Dust and splashed water must not creep under the plastic cap over a motor's encoder. Something soft has to fill the gap between cap and motor cover.

- Datum: the motor's axis. The cover's face is flat.
- Cap rim: 86 mm square outside. Its opening is a regular octagon, 79 mm across flats.
- Four round feet under the rim, 8 mm across, at (±36, ±36) mm, set the gap at 1 mm. They must touch bare metal.
- The cap is screwed down by hand and comes off now and then for service.
- Up to 80 °C, with some grease.
- 12,000 a year, six per robot.

Thin plastic can't press hard on a seal without bowing between its screws. That rules out solid rubber and favours closed-cell foam, which fills the gap with little force. The foam must be of nitrile rubber (NBR), which stands both the grease and 80 °C. EPDM foam would take the heat, but it swells in mineral grease.

The sheet is 1.5 mm thick, so the 1 mm gap squeezes it by a third. A flat ring in this number is cut on a steel-rule die, which is cheap and quick.

Inside, the ring follows the cap's octagon of 79 mm, so nothing hangs into the encoder's room. Outside it is 86 mm across the rim's sides, level with its edge, which leaves 3.5 mm of sealing width.

Across the corners it can be wider, up to the feet. Those begin 36 × √2 − 4 = 46.9 mm from the centre. The ring ends at 46.5 mm, so it stays out from under them and the seal is 7 mm wide there.

The model, in build123d:

```python
"""Cap gasket."""

import math
from build123d import *

FRONT, BACK, LEFT, RIGHT, UP, DOWN = (Vector(v) for v in ((1, 0, 0), (-1, 0, 0), (0, 1, 0), (0, -1, 0), (0, 0, 1), (0, 0, -1)))
ORIGIN = Vector(0, 0, 0)
CAP_FLATS = 84
CAP_WALL = 2.5
CAP_GASKET = 1.5
CUT = Mode.SUBTRACT
SKETCH_PLANES = {"x": (Plane.YZ, FRONT), "y": (Plane.XZ, LEFT), "z": (Plane.XY, UP)}


def outline(points):
    """A sketch through points (u, v) or (u, v, corner radius)."""
    with BuildSketch() as sketch:
        Polygon(*[p[:2] for p in points], align=None)
        for u, v, radius in (p for p in points if len(p) > 2):
            fillet(sketch.vertices().sort_by_distance((u, v))[0], radius)
    return sketch.sketch


def octagon_corners(flats, corners, radius):
    a, b = flats / 2, corners / math.sqrt(2) - flats / 2
    return [(u, v, radius) for u, v in ((a, b), (b, a), (-b, a), (-a, b), (-a, -b), (-b, -a), (b, -a), (a, -b))]


def slab(axis, sketch, start, end, edge=0, mode=Mode.ADD, ends=(0, -1), draft=0):
    """Extrudes a sketch along an axis, and rounds the edges of its ends."""
    plane, way = SKETCH_PLANES[axis]
    run = way * (end - start)
    foot = [face if face.normal_at().dot(run) > 0 else -face for face in (Pos(way * start) * (plane * sketch)).faces()]
    with BuildPart() as block:
        extrude(foot, run.length, dir=run.normalized(), taper=draft)
        if edge:
            levels = block.edges().group_by(Axis(ORIGIN, way))
            fillet([e for k in ends for e in levels[k]], edge)
    add(block.part, mode=mode)


CAP_GASKET_EDGES = [octagon_corners(CAP_FLATS + 2, CAP_FLATS + 9, 2), octagon_corners(CAP_FLATS - 2 * CAP_WALL, CAP_FLATS - 2 * CAP_WALL, 3)]

with BuildPart() as gasket:
    slab("z", outline(CAP_GASKET_EDGES[0]), 0, CAP_GASKET)
    slab("z", outline(CAP_GASKET_EDGES[1]), 0, CAP_GASKET, mode=CUT)

result = gasket.part
```
